Between a glue robot's upright slide and its exchangeable tool plate we need a rigid joint. The plate has to ride in front of the head's cover, so the two faces are 18 mm apart.

Datum: the middle of the screw row, which both neighbours share.

- Slide, behind: a tail 44 mm wide that ends 26 mm below. M5 threads at 13 mm either side; 5 mm dowels at 16 mm either side, 17 mm below, standing 7 mm proud.
- Tool plate, in front: 104 mm wide. M5 screws at 46 mm either side; 5 mm dowels at 40 mm either side, 17 mm below.
- With the slide raised, the cover's lower edge is 16 mm above.

Worst load: the needle, 158 mm below, strikes a fixture while the cross drive pushes with 125 N. Tools are changed often by hirers. 300 a year.

A blow at the needle twists this joint, so the dowels must hold it and the screws only clamp. About the slide's dowels the moment is 125 x 141 = 17.6 N m. Over their 32 mm spacing that is 550 N each, or 28 MPa of shear in a 5 mm pin.

I mill a solid 6061 bar, 104 x 33 x 18 mm, and anodise it, since it is handled at each tool change. It is as wide as the tool plate, to support it out to its screws. The top stands 7 mm above the screw row, 9 mm below the cover when raised, and the bottom ends flush with the slide's tail.

The two slide screws have heads sunk 5 mm, so the plate lies flat over them. The plate's own M5 threads go right through the 18 mm. Its dowels are pressed 12 mm deep into the front and stay there; the slide's enter reamed holes 7.5 mm deep at the back.

CAD program (CadQuery, mm):

```python
"""Tool bar."""

import math
import cadquery as cq

CLEAR = {3: 3.4, 4: 4.5, 5: 5.5, 6: 6.6, 8: 9}
COUNTERBORE = {3: 6.5, 4: 8, 5: 10, 6: 11, 8: 15}
DOWEL_CORE = 4.9
DOWEL_TIGHT = 4.98
DOWEL_CLOSE = 5.02  # reamed for the piece that is put over the dowels, where two stand close together
RAIL_SINK = 1
GUIDE_H = 16
SLED_UNDER = GUIDE_H - RAIL_SINK
SLED_T = 16
SLED_TOP = SLED_UNDER + SLED_T
BACK_Y = 358
BAR_TOP = 7
BAR_BOTTOM = -26
BAR_SCREW_X = 13
SLIDE_DOWELS, PLATE_DOWELS = [(-16, -17), (16, -17)], [(-40, -17), (40, -17)]  # from the bar's screws
TOOL_Y = 301
TOOL_T = 8
TOOL_W = 104
TOOL_HOLE_X = 46
BAR_T = BACK_Y - SLED_TOP - TOOL_Y - TOOL_T


def point_of(d):
    """The length of a 140 degree drill's point."""
    return d / 2 * math.tan(math.radians(20))


def dowelled(depth, d=DOWEL_TIGHT):
    """A blind reamed hole with a lead-in."""
    r, core = d / 2, DOWEL_CORE
    profile = [
        (0, 0),
        (r + 0.3, 0),
        (r, -0.3),
        (r, -depth),
        (core / 2, -depth),
        (core / 2, -depth - 1),
        (0, -depth - 1 - point_of(core)),
    ]
    return cq.Workplane("XZ").polyline(profile).close().revolve(360, (0, 0, 0), (0, 1, 0)).val()


slide_dowel = dowelled(7.5, DOWEL_CLOSE)
plate_dowel = dowelled(12)

part = cq.Workplane("XY", origin=(0, 0, BAR_BOTTOM)).box(
    TOOL_W, BAR_T, BAR_TOP - BAR_BOTTOM, centered=(True, False, False)
)
part = (
    part.copyWorkplane(cq.Workplane("ZX", origin=(0, BAR_T, 0)))
    .pushPoints([(z, x) for x, z in SLIDE_DOWELS])
    .cutEach(lambda loc: slide_dowel.moved(loc), True)
)
part = (
    part.copyWorkplane(cq.Workplane("XZ"))
    .pushPoints(PLATE_DOWELS)
    .cutEach(lambda loc: plate_dowel.moved(loc), True)
)
part = (
    part.copyWorkplane(cq.Workplane("XZ"))
    .pushPoints([(s * BAR_SCREW_X, 0) for s in (-1, 1)])
    .cboreHole(CLEAR[5], COUNTERBORE[5], 5)
)
part = (
    part.copyWorkplane(cq.Workplane("XZ"))
    .pushPoints([(s * TOOL_HOLE_X, 0) for s in (-1, 1)])
    .hole(5)
)

result = part
```
